- Skeleton of a 46 g toy quadcopter, glued under a foam body.
- Datum: floor z 0, tail +y, left +x; symmetrical.
- Motor axes (±53.5, −34.5) and (±47.5, 41). From each a guard's tongue, 4.4 wide with its top at z 13.5, points inward, on the left at 110° and 165° from +x. It ends 29.6 from the axis; a 1.4 mm screw enters from below at 27.2.
- Cell 20 × 32 × 7.5, centred at (0, −2.5), underside z 4, loaded from below.
- Flight board on seats at z 14.8, at (±12.6, −10.6) and (±12.6, 20.6), with 1.4 × 6 mm screws from above. Silicone dampers hold the 0.8 mm board 1 mm over the seats, its underside at z 15.8. Its push button is at (0, 14.5).
- Motor leads: a pair of 0.6 mm from each motor, side by side under the arm to the board.
- Rollers 7 × 3.3 with 1.6 mm stubs, centres (±13.45, −76) and (±13.45, 63), z 3.5.
- Battery door: 20.2 mm tab on a ledge at z 4, M2 screw at (0, 28.8).
- Loads: 0.19 N up at each motor; 1 m falls.
- 100,000 a year; two-half moulds without slides.

The frame has to keep four motors in line at little weight, so stiffness decides: injection-moulded ABS, with 1 mm webs and 1.1 mm ribs.

Two rails run from the front rollers to the rear ones. They leave 21 mm between them for the 20 mm cell, so the bay's walls are also the main beams. Each front arm is a channel that splits into two struts 44 mm from the motor. They reach the rail 38 mm apart, which resists a sideways knock. The rear arms end in a cross beam.

Blocks at the arms' ends take the tongues from below in pockets 4.7 mm wide, with 0.15 mm of play on each side. The screw bites in the block above.

Everything opens up or down, as the mould demands, but for the barbs in the roller forks. These are undercuts of 0.25 mm on the sprung prong and 0.15 mm on the rail's side, and must be stripped off the core as the frame is ejected. The first mouldings must show that the one on the rail's side, which has no slit to ease it, comes off whole. The roller forks have keyholes of 1.8 mm with a 1.4 mm throat, so the 1.6 mm stubs click in from below. A slit above each seat lets one prong spring.

CAD program (CadQuery, mm):

```python
"""Frame."""

import math
import cadquery as cq

FRONT_ROTOR, REAR_ROTOR = (53.5, -34.5), (47.5, 41)
FRONT_ARM_ANGLE, REAR_ARM_ANGLE = 110, 165  # from the motor toward the body, on the left side
SIDES = (1, -1)
DRAFT = 1
FINE_DRAFT = 0.6
LEAD_IN = 0.3
FAR = 100
ARM_W, CHANNEL_W = 4.4, 2.4
WEB_DOWN = 1.2
TONGUE_END, JOINT_R = 29.6, 27.2  # radii from the motor
PINCH_GAP = 1.1
SCREW_D = 1.4
SCREW_PILOT = 1.1
SHORT_SCREW, LONG_SCREW, SCREW_ROOM = 4, 6, 0.6
BOSS_D = 3.2
INSERT_D, INSERT_L, INSERT_BOSS_D, INSERT_CLEAR = 3, 3, 5.2, 2.3
ROLLER_D = 7
ROLLER_YS = (-76, 63)
FORK_GAP, FORK_TOP, FORK_EYE_R = 3.7, 8.3, 2
FORK_L, FORK_NOSE = 6, 2.1  # its roof, and how far that reaches beyond the axle
FORK_BORE, FORK_BARBS = 1.8, (0.25, 0.15)  # the stubs click in from below, past a barb on the sprung prong and one on the rail's side
FORK_SLIT_W, FORK_SLIT_H = 0.8, 3  # it frees the sprung prong, and leaves the stub its seat
FRAME_TOP, FRAME_WALL, RIB_T, RIM_Z, ARM_H = 13.5, 1, 1.1, 8, 3.7
BLOCK_FROM, BLOCK_TO, BLOCK_W, BLOCK_TOP, BLOCK_R, BLOCK_ROOF = 24.2, 30.85, 6.7, 17.8, 0.8, 1.1
TONGUE_PLAY = 0.15
GATE_ROOM, GATE_ROOM_W = 0.4, 2.8  # behind the tongue's end, for the stub of its gate
BAY_W, BAY_FRONT, BAY_REAR, BAY_Z, LEDGE_L = 23.2, -25.5, 28, 4, 2.5
RAIL_X, LEDGE_END = (BAY_W - RIB_T) / 2, BAY_FRONT + RIB_T + LEDGE_L
FRAME_BACK = [(-69, FORK_TOP), (-29, FRAME_TOP), (54.5, FRAME_TOP), (ROLLER_YS[1] + FORK_NOSE - FORK_L, FORK_TOP)]  # its upper face: y, z
RAIL_FOOT = [(ROLLER_YS[0] + 2, 5), (BAY_FRONT, 7), (BAY_FRONT + RIB_T, RIM_Z), (49, RIM_Z), (ROLLER_YS[1] - 2, 4.6)]  # y, z
KNOT_R, STRUT_Y, STRUT_ROOT_Z = 44, -23.5, 7  # each front arm runs to a knot, and two struts from there to the bay's cross walls
ARM_WEB_R, ARM_WEB_KNOT, ARM_WEB_ROOT = 37.5, 7, 1.5  # its web takes side knocks: where it widens, its width at the knot and at the rail
ARM_FILLET_R, ARM_FILLET_L = 0.5, 10  # in the web's inside corners that are longer than this
CREST_TOP, CREST_END, REAR_CREST_Y, BOARD_CREST = 16, 13.8, 25, 14.7  # struts, rails and cross beam stand above the upper face where they are bent most
NOTCH_TOP = 11  # where the leads cross a rib, which pinches them
ROOF_WINDOW_W, ROOF_R, ROOF_WINDOWS = 19, 2, [(-30, -7.3), (2.3, 13.3), (15.7, 25.5)]
STOP_W, CELL_PLAY = 3.5, 0.45
POST_X, POST_YS, POST_Z, POST_TOP = 12.6, (-10.6, 20.6), 9.8, 14.8
ANVIL_L, ANVIL_GAP = 6, 0.15  # the board meets it when the button is pressed hard
DOOR_BOSS_Y, INSERT_TOP = BAY_REAR + 0.8, 13.3
CELL = (20, 32, 7.5)
CELL_Y = -2.5
BOARD_T = 0.8
DAMPER_LIP = 1
BOARD_Z = POST_TOP + DAMPER_LIP
BOARD_HOLES = [(s * POST_X, y) for y in POST_YS for s in SIDES]
SOCKET_FRONT = (12.6, 4)
LEAD_BEND = 2
LEAD_TURN_R, LEAD_RISE = 36, (6.5, 11.5)  # where the front leads turn inward; each lead rises between these distances from its socket
BUTTON_Y = 14.5
UP, DOWN = cq.Vector(0, 0, 1), cq.Vector(0, 0, -1)


def tan(degrees):
    return math.tan(math.radians(degrees))


def both_sides(half):
    """A closed outline from the points of its one half."""
    return [*half, *((-x, y) for x, y in reversed(half))]


def drafted(face, z, height, angle=DRAFT):
    """A prism from a level, up or down, that narrows by the draft."""
    prism = face.extrude(abs(height), taper=angle)
    if height < 0:
        prism = prism.mirror("XY")
    return prism.translate((0, 0, z))


def rotor_place(at, arm_angle):
    """A left guard's place: on the motor's axis, with X along its arm."""
    return cq.Location((at[0], at[1], 0), (0, 0, 1), arm_angle)


GUARD_PLACES = [rotor_place(FRONT_ROTOR, FRONT_ARM_ANGLE), rotor_place(REAR_ROTOR, REAR_ARM_ANGLE)]


def on_arm(place, radius, across=0):
    return cq.Vector(*(place * cq.Location((radius, across, 0))).toTuple()[0])


FLANGE_Y = (CHANNEL_W + RIB_T) / 2
FORK_W = FORK_GAP + 2 * RIB_T
ROLLER_X = RAIL_X + (FORK_GAP + RIB_T) / 2


def knot(place):
    """Where a front arm's outer flange meets its two struts."""
    return on_arm(place, KNOT_R, -FLANGE_Y)


def front_struts(place):
    """Each from the knot to a rail, with the height of its lower edge there."""
    return [(knot(place), cq.Vector(RAIL_X, y, 0), z) for y, z in ((STRUT_Y, STRUT_ROOT_Z), (BUTTON_Y, RIM_Z))]


def meeting(a, b, c, d):
    """Where the lines ab and cd cross in plan."""
    return a + (b - a) * ((c - a).cross(d - c).z / (b - a).cross(d - c).z)


def rail_crossing(place, across=0):
    """Where a line along a rear arm meets the middle of its rail."""
    return meeting(on_arm(place, 0, across), on_arm(place, 1, across), cq.Vector(RAIL_X, 0, 0), cq.Vector(RAIL_X, 1, 0))


def rounded(x, y, length, width, radius=0):
    """A rectangle about a point, with round corners if it has a radius."""
    face = cq.Sketch().rect(length, width)
    if radius:
        face = face.vertices().fillet(radius)
    return cq.Workplane().placeSketch(face.moved(cq.Location((x, y, 0))))


def slab(width, y0, y1, radius=0):
    """A rectangle on the centre line."""
    return rounded(0, (y0 + y1) / 2, width, y1 - y0, radius)


def block_outline():
    return rounded((BLOCK_FROM + BLOCK_TO) / 2, 0, BLOCK_TO - BLOCK_FROM, BLOCK_W, BLOCK_R)


def block_core():
    """What is cored out of a block, round its screw boss."""
    depth = BLOCK_TOP - FRAME_TOP - BLOCK_ROOF
    core = drafted(slab(ARM_W, -ARM_W / 2, ARM_W / 2, BLOCK_R / 2), 0, depth)
    return core.cut(cq.Solid.makeCone(SCREW_D, SCREW_D + depth * tan(DRAFT), depth))


def rib(start, end, heights):
    """A drafted wall between two points in plan, from the frame's upper face up or down to a height at each end."""
    along = end - start
    origin = start + UP * FRAME_TOP
    rises = [z - FRAME_TOP for z in heights]
    reach = max(rises, key=abs)
    wall = (
        cq.Workplane(cq.Plane(origin, UP.cross(along), along))
        .polyline(both_sides([(RIB_T / 2, 0), (RIB_T / 2 - abs(reach) * tan(FINE_DRAFT), reach)]))
        .close()
        .extrude(along.Length)
    )
    side = (
        cq.Workplane(cq.Plane(origin, along, along.cross(UP)))
        .polyline([(0, 0), (along.Length, 0), (along.Length, rises[1]), (0, rises[0])])
        .close()
        .extrude(RIB_T, both=True)
    )
    return wall.intersect(side)


def rail():
    """The left one; at each end it becomes the inner cheek of a fork."""
    top, foot = RIB_T / 2, RIB_T / 2 - FRAME_TOP * tan(FINE_DRAFT)
    bar = (
        cq.Workplane("XZ")
        .polyline([(RAIL_X - foot, 0), (RAIL_X + foot, 0), (RAIL_X + top, FRAME_TOP), (RAIL_X - top, FRAME_TOP)])
        .close()
        .extrude(FAR, both=True)
    )
    side = (
        cq.Workplane("YZ")
        .polyline([*RAIL_FOOT, (RAIL_FOOT[-1][0], FORK_TOP), *FRAME_BACK[::-1], (RAIL_FOOT[0][0], FORK_TOP)])
        .close()
        .extrude(BAY_W)
    )
    return bar.intersect(side)


def fork():
    """Two cheeks under a roof, each with a keyhole that opens downward; its origin is on the roller's axis, and its rail leaves toward +Y."""
    top, foot = FORK_TOP - ROLLER_D / 2, -FORK_EYE_R * 0.8
    sprung, stiff = FORK_BARBS[0] - FORK_BORE / 2, FORK_BORE / 2 - FORK_BARBS[1]
    lean = (top - foot) * tan(FINE_DRAFT)
    section = (
        cq.Workplane("XZ")
        .polyline(both_sides([(FORK_GAP / 2, top - FRAME_WALL), (FORK_GAP / 2 + lean, foot), (FORK_W / 2 - lean, foot), (FORK_W / 2, top)]))
        .close()
        .extrude(FORK_L, both=True)
    )
    bore = cq.Workplane("YZ").circle(FORK_BORE / 2).extrude(FORK_W, both=True)
    mouth = (
        cq.Workplane("YZ")
        .polyline([(sprung, 0), (sprung, foot / 2), (sprung - LEAD_IN, foot), (stiff + LEAD_IN, foot), (stiff, foot / 2), (stiff, 0)])
        .close()
        .extrude(FORK_W, both=True)
    )
    slit = (
        cq.Workplane("YZ")
        .pushPoints([((FORK_SLIT_W - FORK_BORE) / 2, (FORK_SLIT_H - FORK_SLIT_W / 2) / 2)])
        .slot2D(FORK_SLIT_H + FORK_SLIT_W / 2, FORK_SLIT_W, 90)
        .extrude(FORK_W, both=True)
    )
    return (
        cq.Workplane("YZ")
        .polyline([(-FORK_NOSE, top), *both_sides([(-FORK_EYE_R, 0), (LEAD_IN - FORK_EYE_R, foot)]), (FORK_L - FORK_NOSE, top)])
        .close()
        .extrude(FORK_W, both=True)
        .cut(bore)
        .cut(mouth)
        .cut(slit)
        .intersect(section)
    )


def chin():
    """The front end of the bay."""
    return drafted(slab(BAY_W, BAY_FRONT, LEDGE_END), FRAME_TOP, BAY_Z - FRAME_WALL - FRAME_TOP, FINE_DRAFT)


def tab_pocket():
    """The room over the ledge on which the door's tab lies; it is open above."""
    return drafted(slab(BAY_W - 2 * RIB_T - 0.04, BAY_FRONT + RIB_T, LEDGE_END + 0.2), FRAME_TOP, BAY_Z - FRAME_TOP, FINE_DRAFT)


def block():
    """It takes a guard's tongue from below, and its screw."""
    low = FRAME_TOP - ARM_H
    spread = 2 * ARM_H * tan(FINE_DRAFT)  # the pocket and the gate's room widen downward
    pocket = rounded(TONGUE_END + TONGUE_PLAY - BLOCK_W / 2, 0, BLOCK_W + spread, ARM_W + 2 * TONGUE_PLAY + spread)
    gate = rounded(TONGUE_END, 0, 2 * GATE_ROOM + spread, GATE_ROOM_W + spread)
    return (
        drafted(block_outline(), FRAME_TOP, -ARM_H, FINE_DRAFT)
        .union(drafted(block_outline(), FRAME_TOP, BLOCK_TOP - FRAME_TOP, 3))
        .cut(drafted(pocket, low, ARM_H, FINE_DRAFT))
        .cut(drafted(gate, low, ARM_H, FINE_DRAFT))
        .cut(drafted(rounded(BLOCK_TO, 0, BLOCK_W, CHANNEL_W + 0.2), low, ARM_H - FRAME_WALL))
        .cut(block_core().translate((JOINT_R, 0, FRAME_TOP)))
        .cut(cq.Solid.makeCylinder(SCREW_PILOT / 2, SHORT_SCREW - WEB_DOWN + SCREW_ROOM, cq.Vector(JOINT_R, 0, FRAME_TOP)))
    )


def lead_notch(crossing, toward):
    """A slot in the rib that a motor's leads cross; they are pressed into it from below."""
    return (
        cq.Workplane(cq.Plane(crossing + UP * BAY_Z, toward - crossing, UP))
        .rect(2 * 1.6, PINCH_GAP + 0.15)
        .extrude(NOTCH_TOP - BAY_Z, taper=FINE_DRAFT)
    )


def left_half():
    """Rail, forks and both arms of the left side."""
    front, rear = GUARD_PLACES
    root_r, low = BLOCK_TO - 0.8, FRAME_TOP - ARM_H
    half = rail()
    for y, turn in zip(ROLLER_YS, (0, 180)):
        half = half.union(fork().rotate((0, 0, 0), (0, 0, 1), turn).translate((ROLLER_X, y, ROLLER_D / 2)))
    half = half.union(block().val().moved(front))

    # front arm: a channel, whose inner flange rises over the leads, runs on to two struts; its web tapers along the rear one
    (apex, fore, _), (_, aft, _) = front_struts(front)
    inner = on_arm(front, root_r, FLANGE_Y), on_arm(front, ARM_WEB_R, FLANGE_Y)
    outer = on_arm(front, root_r, -FLANGE_Y)
    for heights in ((low, FRAME_TOP - FRAME_WALL), (CREST_TOP, CREST_TOP)):
        half = half.union(rib(inner[0], meeting(*inner, apex, fore), heights))
    corners = [
        outer,
        apex,
        aft,
        aft - cq.Vector(0, ARM_WEB_ROOT, 0),
        apex + (fore - apex).normalized() * ARM_WEB_KNOT,
        inner[1],
        inner[0],
    ]
    half = half.union(cq.Workplane(origin=(0, 0, FRAME_TOP - FRAME_WALL)).polyline(corners).close().extrude(FRAME_WALL))
    for heights in ((low, RIM_Z), (CREST_TOP, CREST_TOP)):
        half = half.union(rib(outer, apex, heights))
    for start, end, root_z in front_struts(front):
        for heights in ((RIM_Z, root_z), (CREST_TOP, CREST_END)):
            half = half.union(rib(start, end, heights))
    top = apex + UP * FRAME_TOP
    half = half.union(cq.Solid.makeCone(RIB_T, RIB_T - 0.04, CREST_TOP - FRAME_TOP, top, UP))
    half = half.union(cq.Solid.makeCone(RIB_T, RIB_T - 0.08, FRAME_TOP - RIM_Z, top, DOWN))
    for z in (FRAME_TOP - FRAME_WALL, FRAME_TOP):
        within = (
            cq.Workplane(origin=(0, 0, z - 0.01))
            .polyline(corners)
            .close()
            .offset2D(-RIB_T / 4, "intersection")
            .extrude(0.02)
            .solids()
            .val()
        )
        half = half.edges().filter(lambda e: e.Length() > ARM_FILLET_L and within.isInside(e.Center())).fillet(ARM_FILLET_R)

    # rear arm: a channel to the rail, and a deep beam from there to the other side
    half = half.union(block().val().moved(rear))
    for s in SIDES:
        half = half.union(rib(on_arm(rear, root_r, s * FLANGE_Y), rail_crossing(rear, s * FLANGE_Y), (low, RIM_Z)))
    joint = rail_crossing(rear, -FLANGE_Y)
    corners = [on_arm(rear, root_r, -FLANGE_Y), joint, rail_crossing(rear, FLANGE_Y), on_arm(rear, root_r, FLANGE_Y)]
    half = half.union(cq.Workplane(origin=(0, 0, FRAME_TOP - FRAME_WALL)).polyline(corners).close().extrude(FRAME_WALL))
    for z in (RIM_Z, CREST_TOP):
        half = half.union(rib(joint, cq.Vector(0, joint.y, 0), (z, z)))
    crest = cq.Vector(RAIL_X, REAR_CREST_Y, 0)
    half = half.union(rib(joint + cq.Vector(0, RIB_T, 0), crest, (CREST_TOP, CREST_TOP)))
    half = half.union(rib(crest, cq.Vector(RAIL_X, POST_YS[0], 0), (BOARD_CREST, BOARD_CREST)))

    # the front leads turn toward their socket, the rear ones run on along their arm
    turn, rise = on_arm(front, LEAD_TURN_R), cq.Vector(SOCKET_FRONT[0] + LEAD_RISE[1] + 2 * LEAD_BEND, SOCKET_FRONT[1], 0)
    half = half.cut(lead_notch(meeting(turn, rise, apex, fore), rise))
    return half.cut(lead_notch(rail_crossing(rear), on_arm(rear, 0)))


def make_frame():
    stop_y = CELL_Y - CELL[1] / 2 - CELL_PLAY - RIB_T / 2
    half = left_half()
    frame = half.union(half.mirror("YZ"))

    # battery bay: roof, a wall behind the cell and one behind its plug, stops before the cell, and the chin with the door's ledge
    roof = slab(2 * RAIL_X, stop_y, BAY_REAR - RIB_T / 2).extrude(FRAME_WALL)
    for y0, y1 in ROOF_WINDOWS:
        roof = roof.cut(slab(ROOF_WINDOW_W, y0, y1, ROOF_R).extrude(FRAME_WALL))
    frame = frame.union(roof.translate((0, 0, FRAME_TOP - FRAME_WALL)))
    for y in (BUTTON_Y, BAY_REAR - RIB_T / 2):
        frame = frame.union(rib(cq.Vector(-RAIL_X, y, 0), cq.Vector(RAIL_X, y, 0), (RIM_Z, RIM_Z)))
    for s in SIDES:
        frame = frame.union(rib(cq.Vector(s * RAIL_X, stop_y, 0), cq.Vector(s * (RAIL_X - STOP_W), stop_y, 0), (RIM_Z, RIM_Z)))
    frame = frame.union(chin()).cut(tab_pocket())

    # posts for the board, and the anvil under its switch
    for x, y in BOARD_HOLES:
        at = cq.Vector(x, y, FRAME_TOP)
        frame = frame.union(cq.Solid.makeCone(BOSS_D / 2, BOSS_D / 2 - 0.03, POST_TOP - FRAME_TOP, at, UP))
        frame = frame.union(cq.Solid.makeCone(BOSS_D / 2, BOSS_D / 2 - 0.07, FRAME_TOP - POST_Z, at, DOWN))
    frame = (
        frame.copyWorkplane(cq.Workplane(origin=(0, 0, POST_TOP)))
        .pushPoints(BOARD_HOLES)
        .hole(SCREW_PILOT, LONG_SCREW - 2 * DAMPER_LIP - BOARD_T + SCREW_ROOM)
    )
    frame = frame.union(rib(cq.Vector(-ANVIL_L / 2, BUTTON_Y, 0), cq.Vector(ANVIL_L / 2, BUTTON_Y, 0), (BOARD_Z - ANVIL_GAP,) * 2))

    # boss for the door's screw, which draws the insert onto a shoulder
    frame = frame.union(
        cq.Solid.makeCone(INSERT_BOSS_D / 2 - 0.1, INSERT_BOSS_D / 2, FRAME_TOP - RIM_Z, cq.Vector(0, DOOR_BOSS_Y, RIM_Z), UP)
    )
    return (
        frame.copyWorkplane(cq.Workplane(origin=(0, 0, FRAME_TOP)))
        .pushPoints([(0, DOOR_BOSS_Y)])
        .cboreHole(INSERT_CLEAR, INSERT_D, FRAME_TOP - INSERT_TOP + INSERT_L, FRAME_TOP - RIM_Z)
    )


result = make_frame()
```
